Upper half of a toy drone's arm, over the gears of a clockwise rotor. Datum: rotor axis at the floor; u outward along the arm, v 90° anticlockwise from it.

- Lower half: seam z 29, half width 6.2, growing to 11.9 at the rotor. Body side: u = −61.8 − 0.6v, inside the canopy, whose arched opening clears the arm by 0.1.
- 1.4 screws: down into posts at v ±8.5 (top z 33.7); up at u −20 (seat z 25.9) and −56 (seat z 30).
- Gear: 13.6 across, top z 33.2. Pinion: 4.1 across at u −8.25, top z 34.7. Propeller sleeve, 6 across, turns through the top.
- Lamp board: top z 28.6, 1.4 pegs at u −36.5 and −50.5; hold it down. Light strips: z 27–31, inboard of u −32.
- Guard: collar round a 23.8 × 20.6 oval, from z 35.8 up; legs at (3, ±11) and (13, ±1.5) down to z 30, barbs catching at z 31.6; fork at u −48, prongs 2.0 apart.
- Hot motor at u −8.25.
- Match to propellers with one tick.
- 400,000 a year.

Nearly everything that meets this cover comes from straight above or below, and that suits a plain two-plate mould. It is black ABS with a 0.9 mm skin. Left solid, the rim under the step round the pod's tip would be about 2.5 mm thick and 4 mm high, and would sink. So it is hollow from below, with 0.9 mm walls, also round the pockets. Between the two pockets at the tip the wall is 1.2 mm; where the side pockets' walls make way for the posts beside the gear, they thin to 0.35 mm at the edge. Pockets, sockets and barb notches all lie along the draw, so there are no slides.

Over the gear the arch swells into a pod with a flat crown at z 37.2. An 8 mm hole leaves about 1 mm round the turning sleeve. Five slots, 1.1 mm wide, sit inboard of the crown, on the motor's side, and let its heat out.

Two 3.2 mm bosses plug into the lower half and take the screws from below; a web braces the one at the root. A third boss and a pin press on the lamp board, which then needs no screw. A step at z 33 round the pod's tip makes way for the guard's legs, which stand on the floors of their pockets; the collar stays 2.8 mm above the step. Two sockets leave a 1.8 mm bar for the fork to straddle, so the guard can't turn. One raised tick marks the rotor's hand.

The model, in build123d:

```python
"""Arm top A."""

import functools
import math
from bisect import bisect
from itertools import accumulate
from build123d import *

WALL = 0.9
THIN = 0.9
DRAFT = 1
LEAD_IN = 0.3  # on the feet of the bosses
PILOT_D = 1.1
CLEAR_D = 1.6
HEAD_ROOM_D = 3.2
BOSS_D = 3.2
WELL_D = HEAD_ROOM_D + 2 * THIN
ROTOR_X, ROTOR_Y, ARM_ANGLE = 70, 58, 31
TICKS, TICK_L, TICK_W, TICK_PITCH = {-1: 1, 1: 2}, 2.4, 0.5, 1.1  # one raised tick for the A and two for the B that pair each propeller with its pod
SEAM = 27
ARM_SEAM, DECK, ARM_ROOT_X = 29, 25, 17
ARM = [(-72, 6.2, 36.5, 22.4, 2), (-52, 6.2, 36.4, 22.4, 2), (-32, 6.1, 35.5, 22.6, 2.1), (-22, 6.3, 35.1, 22.6, 2.3), (-14, 7.5, 35.5, 22.4, 2.7),
       (-7, 10.3, 36.6, 22, 3.2), (1, 11.9, 36.9, 22, 3.3)]
TROUGH_FULLNESS, POD_TIP = 3.5, {1: (12.7, 1.15, 0.6), -1: (12.7, 1.15, 0.35)}
CROWN_R, CROWN_Z, CROWN_SLOPE, SLEEVE_HOLE_D = 8.3, 37.2, 40, 8
LEDGE_Z, LEDGE_FROM, LEDGE_A, LEDGE_B = 33, 1.8, 11.9, 10.3  # the step round the pod's tip, and the oval that it leaves
POCKET_Z, POCKETS = 30, [(3, 11, 2.1, 4), (3, -11, 2.1, 4), (13, 1.5, 4, 1.8), (13, -1.5, 4, 1.8)]  # for the guard's legs: x, y, length, width
POD_VENT_W, POD_VENTS = 1.1, [(180, 9.7, 13), (160, 9.7, 13), (200, 9.7, 13), (141, 9.8, 11.7), (219, 9.8, 11.7)]  # angle, from, to
SOCKET_X, SOCKET_L, SOCKET_W, SOCKET_BAR, DIMPLE_D, ARM_TICK = -48, 4, 3, 1.8, 1.1, (-17, 35.5)
CATCH_Z = 31.6
STRIP_END = -32
STRIP_TOP = 31
STRIP_CORNER = 0.9
LAMP_PEGS = (-36.5, -50.5)
PEG_D = 1.5
LAMP_Z = 28
LAMP_T = 0.6
POST_Y = 8.5
TAIL_SCREW_X = -20
POD_SCREW_Z = 34.6
CARRIER_POSTS = [(0, POST_Y), (0, -POST_Y)]
ROOT_SCREW_X = -56
ROOT_SEAT = 30
ROOT_POST_TOP = 31
POST_TOP = 33.7
SADDLE_Z = 36.5


def tan(degrees):
    return math.tan(math.radians(degrees))


def discs(z, d, places=((0, 0),)):
    with BuildSketch(Plane.XY.offset(z)) as sketch:
        with Locations(*places):
            Circle(d / 2)
    return sketch.sketch


def panels(z, *boxes):
    """Rectangles at height z, each given as x0, x1, y0, y1."""
    with BuildSketch(Plane.XY.offset(z)) as sketch:
        for x0, x1, y0, y1 in boxes:
            with Locations(((x0 + x1) / 2, (y0 + y1) / 2)):
                Rectangle(abs(x1 - x0), abs(y1 - y0))
    return sketch.sketch


def outline(plane, *corners):
    with BuildSketch(plane) as sketch:
        with BuildLine():
            Polyline(*corners, close=True)
        make_face()
    return sketch.sketch


def ticks(plane, hand):
    with BuildSketch(plane) as sketch:
        with GridLocations(TICK_PITCH, 0, TICKS[hand], 1):
            SlotOverall(TICK_L, TICK_W, rotation=90)
    return sketch.sketch


def arm_place(side, end):
    """An arm's own frame: the origin under the rotor, x outward along the arm."""
    return Location((side * ROTOR_X, end * ROTOR_Y, 0), (0, 0, math.degrees(math.atan2(end * tan(ARM_ANGLE), side))))


ROOT_PLANE = Plane(arm_place(1, 1).inverse() * Plane.YZ.offset(ARM_ROOT_X).location)


def even(rows, count):
    """Rows at even steps, on curves that pass through the given rows and never overshoot them."""
    steps = [math.hypot(b[0] - a[0], max(abs(v - u) for u, v in zip(a[1:3], b[1:3]))) for a, b in zip(rows, rows[1:])]
    rates = [[(v - u) / h for u, v in zip(a, b)] for a, b, h in zip(rows, rows[1:], steps)]
    slopes = [rates[0], *([2 * p * q / (p + q) if p * q > 0 else 0 for p, q in zip(a, b)] for a, b in zip(rates, rates[1:])), rates[-1]]
    out = []
    for i in range(count):
        s, k = i * sum(steps) / (count - 1), 0
        while k < len(steps) - 1 and s > steps[k]:
            s, k = s - steps[k], k + 1
        t, h = s / steps[k], steps[k]
        out.append([(1 + 2 * t) * (1 - t) ** 2 * a + t * (1 - t) ** 2 * h * p + t * t * (3 - 2 * t) * b + t * t * (t - 1) * h * q
                    for a, b, p, q in zip(rows[k], rows[k + 1], slopes[k], slopes[k + 1])])
    return out


def steepness(rows, k, column):
    """How much wider than a wall is thick it lies across the rows, where that column slopes."""
    near = rows[max(k - 1, 0):k + 2]
    return max(math.hypot(1, (b[column] - a[column]) / (b[0] - a[0])) for a, b in zip(near, near[1:]))


def arch(x, half, high, fullness, base, draft=1.5, belt=0, flank=0, crown=0):
    """A half section across x, standing on (or hanging from) base. Fullness 2 is an ellipse, 4 nearly square. A belt is an upright band at its foot, which ends in a crease.
    With the wall's thickness at flank and crown it is the room inside, which reaches a little past the base."""
    lean = min(tan(draft) * abs(high), 0.6 * half)
    turns = [k * math.pi / 400 for k in range(401)]
    rise = [math.sin(t) ** (2 / fullness) if 0 < k < 400 else 0 for k, t in enumerate(turns)]
    fine = [Vector(x, (half - lean * r) * math.copysign(abs(math.cos(t)) ** (2 / fullness), math.cos(t)), base + high * r) for t, r in zip(turns, rise)]
    if flank:
        steps = [(b - a) * math.copysign(1, high) for a, b in zip(fine[:1] + fine, fine[1:] + fine[-1:])]
        fine = [point + Vector(0, -flank**2 * step.Z, crown**2 * step.Y) / math.hypot(flank * step.Z, crown * step.Y) for point, step in zip(fine, steps)]
        past = [Vector(0, way * lean, -high).normalized() * 0.4 for way in (1, -1)]
        fine = [fine[0] + past[0], *fine, fine[-1] + past[1]]
    run = [0, *accumulate((b - a).length for a, b in zip(fine, fine[1:]))]
    spots = [(bisect(run, s := run[-1] * k / 12) - 1, s) for k in range(1, 12)]
    points = [fine[0], *(fine[i] + (fine[i + 1] - fine[i]) * ((s - run[i]) / (run[i + 1] - run[i])) for i, s in spots), fine[-1]]
    ways = [Vector(0, -lean, way * high).normalized() * (run[-1] / 12) for way in (1, -1)]
    curve = Edge.make_spline(points, ways, parameters=list(range(13)), scale=False)
    if not belt:
        return Wire([curve, Edge.make_line(points[-1], points[0])])
    band = belt * math.tanh(high / 6)
    share = run[bisect(rise[:200], 1.07 * band / high)] / run[-1]
    dome, foot = curve.trim(share, 1 - share), half - band * tan(draft) * 0.7
    corners = [dome @ 1, Vector(x, -foot, base + band), points[-1], points[0], Vector(x, foot, base + band), dome @ 0]
    return Wire([dome, *(Edge.make_line(a, b) for a, b in zip(corners, corners[1:]))])


def half_body(rows, base, side, wall, dome, way, at=Plane.XY, belt=0):
    """A smooth half shell's solid through rows of x, half width, height and fullness, closed by a dome at its first (way -1) or last row. With a wall it is the room inside."""
    rows = [(*row, wall * steepness(rows, k, 1), wall * steepness(rows, k, 2)) for k, row in enumerate(rows)][::way]
    (x, half, high, n, flank, crown), (depth, plan, height) = rows[-1], dome
    rows += [(x + way * (depth - wall) * math.sqrt(1 - f * f), half * f**plan, high * f**height, n, flank * f**plan, crown * f**height)
             for f in (0.97, 0.93, 0.87, 0.8, 0.7, 0.6, 0.5, 0.4, 0.3, 0.2, 0.14)]
    rows = even(rows[::way], 32)
    return Solid.make_loft([at * arch(x, half, side * high, n, base, 1.5 * min(steepness(rows, k, 1), 4), belt, flank, crown) for k, (x, half, high, n, flank, crown) in enumerate(rows)])


@functools.cache
def arm_body(side, wall=0):
    rows = [(x, half, ridge - ARM_SEAM, n) if side > 0 else (x, half, ARM_SEAM - under, TROUGH_FULLNESS) for x, half, ridge, under, n in ARM]
    return half_body(rows, ARM_SEAM, side, wall, POD_TIP[side], 1)


def oval(*levels):
    """A drafted body on the oval of a pod's ledge, through levels of height and growth."""
    return Solid.make_loft([Wire.make_ellipse(LEDGE_A + grow, LEDGE_B + grow, Plane.XY.offset(z)) for z, grow in levels], ruled=True)


def round_the_tip(foot, inset):
    """What lies round a pod's tip, from foot upward, outside its ledge's oval drawn in by inset. With an inset, the walls of the guard's pockets reach down from it to the seam."""
    with BuildPart() as part:
        if inset:
            extrude(pockets(ARM_SEAM - 1, -inset), 6, taper=-DRAFT)
            extrude(discs(ARM_SEAM - 1, BOSS_D + 0.4, CARRIER_POSTS), 6, taper=DRAFT, mode=Mode.SUBTRACT)  # clear of the two posts beside the gear
        extrude(panels(foot, (LEDGE_FROM - min(inset, 0.2), 16, -15, 15)), 10, taper=-DRAFT)
        add(oval(*[(z, (LEDGE_Z - z) * tan(DRAFT) - inset) for z in (ARM_SEAM - 2, LEDGE_Z + 12)]), mode=Mode.SUBTRACT)
    return part.part


def strip_side(grow=0):
    """The light strip, seen from the side of the arm."""
    with BuildSketch(Plane.XZ) as sketch:
        with Locations((STRIP_END + grow, (SEAM + STRIP_TOP + grow) / 2)):
            RectangleRounded(50, STRIP_TOP - SEAM + grow, STRIP_CORNER, align=(Align.MAX, Align.CENTER))
    return sketch.sketch


@functools.cache
def arm_top_body(wall=0):
    """An arm's upper half with the pod's crown and ledge; with a wall, its room."""
    with BuildPart() as body:
        add(arm_body(1, wall))
        extrude(discs(CROWN_Z - wall, 2 * (CROWN_R - 0.7 * wall)), -2, taper=-CROWN_SLOPE)
        add(round_the_tip(LEDGE_Z - wall, wall), mode=Mode.SUBTRACT)  # the room runs on under the ledge, so that its rim doesn't sink
    return body.part


def pockets(z, inset=0, rows=POCKETS):
    with BuildSketch(Plane.XY.offset(z)) as sketch:
        for x, y, length, width in rows:
            with Locations((x, y)):
                Rectangle(length - 2 * inset, width - 2 * inset)
    return sketch.sketch


def catch_notches():
    """Open from below, behind the side pockets: the guard's barbs snap under their upper edge."""
    with BuildPart() as notches:
        extrude(panels(CATCH_Z, *[(x - length / 2, x + length / 2, math.copysign(POST_Y, y), math.copysign(LEDGE_B, y)) for x, y, length, _ in POCKETS[:2]]), ARM_SEAM - 0.2 - CATCH_Z, taper=-DRAFT)
    return notches.part


def pod_screw_wells():
    with BuildPart() as wells:
        extrude(discs(POD_SCREW_Z, HEAD_ROOM_D + 0.2, CARRIER_POSTS), 4, taper=-DRAFT)
    return wells.part


def pod_vents():
    with BuildPart() as vents:
        with BuildSketch(Plane.XY.offset(32)):
            for angle, start, end in POD_VENTS:
                with PolarLocations((start + end) / 2, 1, angle):
                    SlotOverall(end - start, POD_VENT_W)
        extrude(amount=6)
    return vents.part


def arm_top_posts():
    """Two bosses that plug into the arm's lower half and take the screws from below, and what holds the lamp board down."""
    with BuildPart() as posts:
        for x, foot, top in ((TAIL_SCREW_X, DECK + WALL, 34.55), (ROOT_SCREW_X, ROOT_SEAT, 35.85), (LAMP_PEGS[0], LAMP_Z + LAMP_T, 35.15)):
            r, bore = BOSS_D / 2, PEG_D / 2 if x in LAMP_PEGS else PILOT_D / 2
            across = Plane.XZ.shift_origin((x, 0, 0))
            revolve(outline(across, (bore + 0.2, foot), (r - LEAD_IN, foot), (r, foot + LEAD_IN), (r + (top - foot) * tan(DRAFT / 2), top), (0, top), (0, top - 1.1),
                            (bore - 0.04, top - 1.1), (bore, foot + LEAD_IN)), Axis(across.origin, (0, 0, 1)))
        extrude(panels(ROOT_POST_TOP + 1, (ROOT_SCREW_X + 1, SOCKET_X + SOCKET_L / 2 + 1, -THIN / 2, THIN / 2)), 3.7, taper=-DRAFT * 0.6)  # the web that braces the root's boss
        extrude(discs(LAMP_Z + LAMP_T, 1.4, [(LAMP_PEGS[1] - 1.8, 0)]), 7.1, taper=-DRAFT * 0.6)
    return posts.part


@functools.cache
def arm_top():
    with BuildPart() as room:
        add(arm_top_body(WALL))
        extrude(discs(POST_TOP, WELL_D + 0.2, CARRIER_POSTS), 4, mode=Mode.SUBTRACT)  # the seats on the two posts beside the gear
    with BuildPart() as leg_pockets:
        extrude(pockets(POCKET_Z), LEDGE_Z - POCKET_Z, taper=-DRAFT)
        add(oval((POCKET_Z - 1, 0.09), (LEDGE_Z + 1, 0.02)), mode=Mode.SUBTRACT)
    with BuildPart() as top:
        add(arm_top_body())
        add(room.part, mode=Mode.SUBTRACT)
        split(bisect_by=ROOT_PLANE)
        extrude(strip_side(), 10, both=True, mode=Mode.SUBTRACT)
        extrude(panels(ARM_SEAM - 1, (-80, STRIP_END - 2, -10, 10)), 2, mode=Mode.SUBTRACT)
        add(arm_top_posts())
        extrude(discs(CROWN_Z + 1, SLEEVE_HOLE_D), -4, mode=Mode.SUBTRACT)
        add(pod_screw_wells(), mode=Mode.SUBTRACT)
        extrude(discs(POD_SCREW_Z, CLEAR_D, CARRIER_POSTS), -2, mode=Mode.SUBTRACT)
        add(pod_vents(), mode=Mode.SUBTRACT)
        add(leg_pockets.part, mode=Mode.SUBTRACT)
        add(catch_notches(), mode=Mode.SUBTRACT)
        sockets = [(SOCKET_X - SOCKET_L / 2, SOCKET_X + SOCKET_L / 2, side * SOCKET_BAR / 2, side * (SOCKET_BAR / 2 + SOCKET_W)) for side in (1, -1)]
        extrude(panels(STRIP_TOP + 0.5, *sockets), 7, mode=Mode.SUBTRACT)  # for the guard's prongs
        extrude(discs(SADDLE_Z - 0.6, DIMPLE_D, [(SOCKET_X, 0)]), 1, mode=Mode.SUBTRACT)  # the dimple in the bar between them
    return top.part


with BuildPart() as top:
    add(arm_top())
    mirror(about=Plane.XZ, mode=Mode.REPLACE)
    extrude(ticks(Plane((ARM_TICK[0], 0, ARM_TICK[1])), -1), -0.7)

result = top.part
```
